The swinging frame of a press take-out robot turns on this upright shaft. Heights are from the base's underside.

- Two taper roller bearings, bore 30 mm, sit back to back at 10 to 27 and 37 to 54 mm. The upper cone is pressed on; the lower must slide for preload.
- A self-locking KM6 nut (M30 × 1.5, 7 mm high) tightens from below; it needs no slot in the shaft. A sealing cap closes the housing up to 1.5 mm.
- A seal with a 38 mm lip runs at 55 to 59 mm.
- The frame's foot rests at 64 mm and clamps round the shaft up to 102 mm. Its 30 mm bore has a 1.5 mm chamfer below. A plate with the same bore follows, up to 114 mm.
- A cap on the plate is drawn down by an M8 screw; its spigot reaches down to 110 mm.
- Worst load: a 900 N sideways shock at 461 mm.
- Greased, indoors; 300 a year.

The shock bends the shaft most at the upper bearing's shoulder: 900 N × 407 mm = 366 N m, or 138 MPa on 30 mm. The fillet there raises the local stress, so I use toughened 42CrMo4 and keep the section solid there.

One collar does three jobs. At 38 mm across it stops the upper cone, runs under the seal and carries the foot at 64 mm. Its fillets are 0.8 mm at the cone and 1.5 mm at the foot, where the bore's chamfer clears it.

The shaft is turned from bar, with both bearing seats ground in the same holding so that they share an axis. The upper seat is 30.02 mm for a press fit; the lower is 29.99 mm, so the nut can move its cone. A relief separates thread and seat.

The top ends at 109.5 mm, 0.5 mm short of the cap's spigot, so the M8 screw clamps the plate and not the shaft's end. Its thread is 18 mm deep.

The model, in build123d:

```python
"""Pivot shaft."""

from types import SimpleNamespace as Sizes
from build123d import *

PEDESTAL_H = 54
PIVOT = Sizes(bore=30, ring=38, d=55, w=17, cup=13)  # bearing 32006
LOW_BEARING_Z = 10
TOP_BEARING_Z = PEDESTAL_H - PIVOT.w
CONE_SEATS = (PIVOT.bore - 0.01, PIVOT.bore + 0.02)  # the lower cone slides under the nut (g5), the upper one is pressed to its shoulder (m6)
SEAT_FILLET = 0.8
FOOT_FILLET = 1.5
FRAME_Z = 64
FOOT_H = 38
FOOT_TOP = FRAME_Z + FOOT_H
CRANK_T = 12
CRANK_TOP = FOOT_TOP + CRANK_T
PITCH = {3: 0.5, 4: 0.7, 5: 0.8, 6: 1, 8: 1.25, 10: 1.5, 12: 1, 14: 1.5, 22: 1.5, 30: 1.5, 32: 1.5}
G8, G4 = 9.73, 13.16  # ISO 228 G1/8 and G1/4
PITCH |= {G8: 0.907, G4: 1.337}
X = Vector(1, 0, 0)
Y = Vector(0, 1, 0)
Z = Vector(0, 0, 1)
UP, CUT = (Align.CENTER, Align.CENTER, Align.MIN), Mode.SUBTRACT


def at(x=0, y=0, z=0, way=Z, x_dir=None):
    """A place whose z axis points along way."""
    return Plane((x, y, z), x_dir=x_dir or (Y if abs(way.X) > 0.9 else X), z_dir=way).location


def boss(d, length, way, *points, mode=Mode.ADD):
    with Locations(*[at(*p, way=way) for p in points]):
        Cylinder(d / 2, length, align=UP, mode=mode)


def drill(d, depth, way, *points):
    boss(d, depth, way, *points, mode=CUT)


def tap(d, depth, way, *points):
    """A blind thread, with three pitches of core hole below it."""
    drill(d, depth, way, *points)
    drill(round(d - PITCH[d], 1), depth + 3 * PITCH[d], way, *points)


def outline(*points, plane=Plane.XY):
    """A face through corners (u, v) or rounded corners (u, v, radius)."""
    if sum(p[0] * q[1] - p[1] * q[0] for p, q in zip(points, points[1:] + points[:1])) < 0:
        points = points[::-1]
    with BuildSketch(plane) as face:
        Polygon(*[p[:2] for p in points], align=None)
        for u, v, radius in (p for p in points if len(p) == 3):
            fillet(face.vertices().sort_by_distance((u, v, 0))[0], radius)
    return face.sketch


def half_section(*points):
    """The (radius, z) outline of a turned piece."""
    return outline(*points, plane=Plane.XZ)


r, collar, top = PIVOT.bore / 2, PIVOT.ring / 2, CRANK_TOP - 4.5
sliding, tight = (d / 2 for d in CONE_SEATS)
with BuildPart() as shaft:  # ground bearing seats; M30 x 1.5 for a KM6 nut
    revolve(half_section((0, 2), (r - 1, 2), (r, 3), (r, LOW_BEARING_Z - 1), (r - 1.2, LOW_BEARING_Z - 1), (r - 1.2, LOW_BEARING_Z + 2),
                         (sliding, LOW_BEARING_Z + 2), (sliding, TOP_BEARING_Z - 1), (tight, TOP_BEARING_Z), (tight, PEDESTAL_H, SEAT_FILLET),
                         (collar, PEDESTAL_H), (collar, FRAME_Z - 1.5), (collar - 0.5, FRAME_Z), (r - 0.01, FRAME_Z, FOOT_FILLET),
                         (r - 0.01, top - 1), (r - 1, top), (0, top)), Axis.Z)
    tap(8, 18, -Z, (0, 0, top))

result = shaft.part
```
